In a vehicle's gearbox, one wheel passes the power of both traction motors to a central shaft. It meshes with a 23-tooth pinion of module 4, 30 mm wide, at 156 mm between centres, and must turn at 23/55 of its speed. The shaft has 18 teeth of module 3, 60 mm over the tips, running right through; circlips on it hold the wheel by its faces. Planet carriers to each side leave 31 mm between them, and the screw heads of the ring gears, 87 to 105 mm from the shaft's axis, leave 30 mm. The pinion gives 286 N m at peak and up to 4,800 rpm, in an oil bath. One is needed per vehicle, 50 a year, and the shop can't grind gear teeth.

The ratio and centre distance give 55 teeth of module 4. Peak torque here is 286 x 55 / 23 = 684 N m, or 6.2 kN at the 110 mm pitch radius. Over a face of 28 mm the tooth roots see about 135 MPa before dynamic loads, which suits case-hardened 16MnCr5. That width leaves 1.5 mm to each carrier and 1 mm to the screw heads on each side.

The bore is broached to the shaft's own teeth, so the shaft needs no key or separate spline. Both faces are ground, since the circlips locate the wheel by them.

Six holes of 50 mm on a 68 mm radius lighten the web. They leave 18 mm between holes and 12 mm under the tooth roots.

The flanks are hobbed and hardened only. At 23 m/s that is a compromise, and noise and wear are to be tested.

The part in build123d (millimetres):

```python
"""Main gear."""

import math
from build123d import *

MODULE = 4
MAIN_TEETH = 55
SET_MODULE = 3
SUN_TEETH = 18
BACKLASH = 0.15
MAIN_HALF = 14
MAIN_BORE = 50


def polar(r, angle, x=0, y=0):
    return x + r * math.cos(math.radians(angle)), y + r * math.sin(math.radians(angle))


def corners(points, inset=0):
    """Each corner (x, y[, size]) of a loop as one point, a chamfer's two (size < 0) or an arc's three; inset moves the loop to its left."""
    out = []
    for k, (x, y, *size) in enumerate(points):
        p = Vector(x, y)
        a, b = (p - Vector(*points[k - 1][:2])).normalized(), (Vector(*points[(k + 1) % len(points)][:2]) - p).normalized()
        turn, left = math.atan2(a.cross(b).Z, a.dot(b)), Vector(-(a + b).Y, (a + b).X).normalized()
        p += left * (inset / math.cos(turn / 2))
        if size and size[0] > 0:
            r = size[0] - math.copysign(1, turn) * inset
            reach = r * abs(math.tan(turn / 2))
            out.append([p - a * reach, p + left * math.copysign(r / math.cos(turn / 2) - r, turn), p + b * reach])
        else:
            out.append([p + a * size[0], p - b * size[0]] if size and size[0] else [p])
    return out


def face_of(runs):
    """The face inside a loop of points, lines (two points) and arcs (three)."""
    edges = []
    for run, following in zip(runs, runs[1:] + runs[:1]):
        if len(run) > 1:
            edges.append(Edge.make_three_point_arc(*run) if len(run) == 3 else Edge.make_line(*run))
        if (Vector(following[0]) - Vector(run[-1])).length > 1e-6:
            edges.append(Edge.make_line(run[-1], following[0]))
    face = Face(Wire(edges))
    return face if face.normal_at().Z > 0 else -face


def outline(points, inset=0):
    return face_of(corners(points, inset))


def toothed(module, teeth, backlash=BACKLASH, pressure=20, tip=1.0, root=1.25, rounded=0):
    """Involute teeth, one of them on +x."""
    pitch = module * teeth / 2
    base, low, high = pitch * math.cos(math.radians(pressure)), pitch - root * module, pitch + tip * module
    involute = lambda r: math.tan(math.acos(base / r)) - math.acos(base / r)
    half = lambda r: math.degrees((math.pi * module / 2 - backlash) / 2 / pitch + involute(pitch) - involute(max(r, base)))
    start, edge = max(low + rounded, base), half(low + rounded)
    flank, runs = (start, start + 0.4 * (high - start), high), []
    for k in range(teeth):
        at, step = 360 * k / teeth, 360 / teeth
        turn = math.degrees(rounded / low)
        foot = lambda s: [[polar(low + rounded * a, at + s * (edge + turn * b)) for a, b in ((1, 0), (0.29, 0.29), (0, 1))[::s]]] * bool(rounded)
        runs += [*foot(-1), [polar(r, at - half(r)) for r in flank], [polar(high, at + s * half(high)) for s in (-1, 0, 1)], [polar(r, at + half(r)) for r in reversed(flank)], *foot(1),
                 [polar(low, t) for t in (at + edge + turn, at + step / 2, at + step - edge - turn)]]
    return face_of(runs)


def cut_teeth(module, teeth, **form):
    """What the hob takes from a blank."""
    return Face(Wire.make_circle(module * (teeth / 2 + 2))) - toothed(module, teeth, tip=1.05, **form)


def sleeve(inside, outside, low, high, edge=0.5):
    return [(inside / 2, low, -edge), (outside / 2, low, -edge), (outside / 2, high, -edge), (inside / 2, high, -edge)]


def turned(profile):
    """A piece that is only its section (r, z) turned about z."""
    with BuildPart() as piece:
        with BuildSketch(Plane.XZ):
            add(outline(profile))
        revolve(axis=Axis.Z)
    return piece.part


def blank_radius(module, teeth):
    return module * (teeth / 2 + 1)


MAIN_GEAR = sleeve(MAIN_BORE, 2 * blank_radius(MODULE, MAIN_TEETH), -MAIN_HALF, MAIN_HALF, 1)
MAIN_HOLES = (68, 50)


def gear(blank, module, teeth, low, high, **form):
    with BuildPart() as piece:
        add(blank)
        extrude(Pos(0, 0, low) * cut_teeth(module, teeth, **form), high - low, dir=(0, 0, 1), mode=Mode.SUBTRACT)
    return piece.part


def sun_bore():
    return toothed(SET_MODULE, SUN_TEETH, BACKLASH - 0.15, tip=1.1, root=(SUN_TEETH - MAIN_BORE / SET_MODULE) / 2)


with BuildPart() as wheel:
    add(gear(turned(MAIN_GEAR), MODULE, MAIN_TEETH, -MAIN_HALF, MAIN_HALF))
    with BuildSketch():
        add(sun_bore())
        with PolarLocations(MAIN_HOLES[0], 6):
            Circle(MAIN_HOLES[1] / 2)
    extrude(amount=MAIN_HALF, both=True, mode=Mode.SUBTRACT)

result = wheel.part
```
